An air whip cleans ducts with three thrashing plastic tubes. This head feeds and holds them. Distances run forward from the shoulder it seats on.
- Supply: a male M16 × 1 spigot, 9 long, with a 14.6 dia relief over its first 2.15 and an O-ring of 1.5 cord lying there. Shoulder 19.5 dia.
- Tubes: 3.2 outside, 2 bore. Each has a barbed insert, 8 long, 2.7 over the barbs, with a 4.4 dia collar 1 mm thick.
- Air at 7 bar. Pressure and thrashing must not pull a tube out.
- Users unscrew the head by hand, often with gloves, to change tubes.
- Keep it light: it hangs far ahead of the machine.
- 100 a year.

The tubes should hold tighter as the pressure rises. So each runs right through a 3.4 mm hole, and its insert goes in from the pressure side: over the barbs the tube swells beyond 3.4 and wedges, and the collar stops the insert from following. The holes are 9 mm long, on a 10 mm circle, so the 4.4 collars fit inside the 15 mm chamber behind them.

At the back, a 17 mm seat leaves 1.2 mm for the O-ring's 1.5 cord, so the joint seals at hand tightness. At 7 bar the air pushes with 0.7 × 227 = 159 N, little for an M16 thread.

The outside widens from 21 to 26 and ends in a straight knurled band for the fingers. In front, a recess 3 mm deep shelters the tubes' countersunk mouths, which ease their bending.

Turned aluminium keeps it light. Cone, knurl and thread come from one chucking, the recess from a second.

The model, in build123d:

```python
"""Whip head."""

import math
from build123d import *

EDGE = 0.5  # edge break and lead-in
BREAK = 0.3  # the same on small bores
WHIP_THREAD = 16
WHIP_PITCH = 1
WHIP_RELIEF_W = 2.15
WHIP_RING_D = 17
HEAD_L = 25.5
HEAD_D = 26
HEAD_NECK_D = 21
HEAD_CONE_L = 16
HEAD_BEVEL = 1.2
HEAD_RECESS_D = 21
HEAD_RECESS_L = 3
WHIPS = 3
WHIP_PCD = 10
WHIP_HOLE_D = 3.4
WHIP_MOUTH_D = 4.4
HEAD_TAPPED, HEAD_ROOM_L = 11, 13.5
DOWN = (Align.CENTER, Align.CENTER, Align.MAX)


def polar(radius, angle):
    return radius * math.cos(math.radians(angle)), radius * math.sin(math.radians(angle))


def facing(origin, way, x_dir=(1, 0, 0)):
    return Plane(origin=origin, x_dir=x_dir, z_dir=way)


def half_section(points):
    """The sketch of a turned piece, from (radius, z) points."""
    with BuildSketch(Plane.XZ) as sketch:
        with BuildLine():
            Polyline(*points, close=True)
        make_face()
    return sketch.sketch


def drilled(d, depth):
    """A hole down from each current location."""
    Cylinder(d / 2, depth, align=DOWN, mode=Mode.SUBTRACT)


WHIP_HOLES = [polar(WHIP_PCD / 2, 180 + 360 * k / WHIPS) for k in range(WHIPS)]
HEAD_FLOOR = HEAD_L - HEAD_RECESS_L
HEAD_OUTSIDE = [
    (HEAD_NECK_D / 2 - EDGE, 0), (HEAD_NECK_D / 2, EDGE), (HEAD_D / 2, HEAD_CONE_L), (HEAD_D / 2, HEAD_L - HEAD_BEVEL), (HEAD_D / 2 - HEAD_BEVEL, HEAD_L),
]
HEAD_RING_SEAT = [(WHIP_RING_D / 2 + BREAK, 0), (WHIP_RING_D / 2, BREAK), (WHIP_RING_D / 2, WHIP_RELIEF_W)]

with BuildPart() as head:
    revolve(half_section([(0, WHIP_RELIEF_W), *HEAD_RING_SEAT[::-1], *HEAD_OUTSIDE, (0, HEAD_L)]), Axis.Z)
    with Locations(facing((0, 0, 0), (0, 0, -1))):
        drilled(WHIP_THREAD, HEAD_TAPPED)
        drilled(WHIP_THREAD - WHIP_PITCH, HEAD_ROOM_L)
    with Locations((0, 0, HEAD_L)):
        drilled(HEAD_RECESS_D, HEAD_RECESS_L)
    with Locations(*[(*at, HEAD_FLOOR) for at in WHIP_HOLES]):
        CounterSinkHole(WHIP_HOLE_D / 2, WHIP_MOUTH_D / 2, HEAD_FLOOR - HEAD_ROOM_L, 90)

result = head.part
```
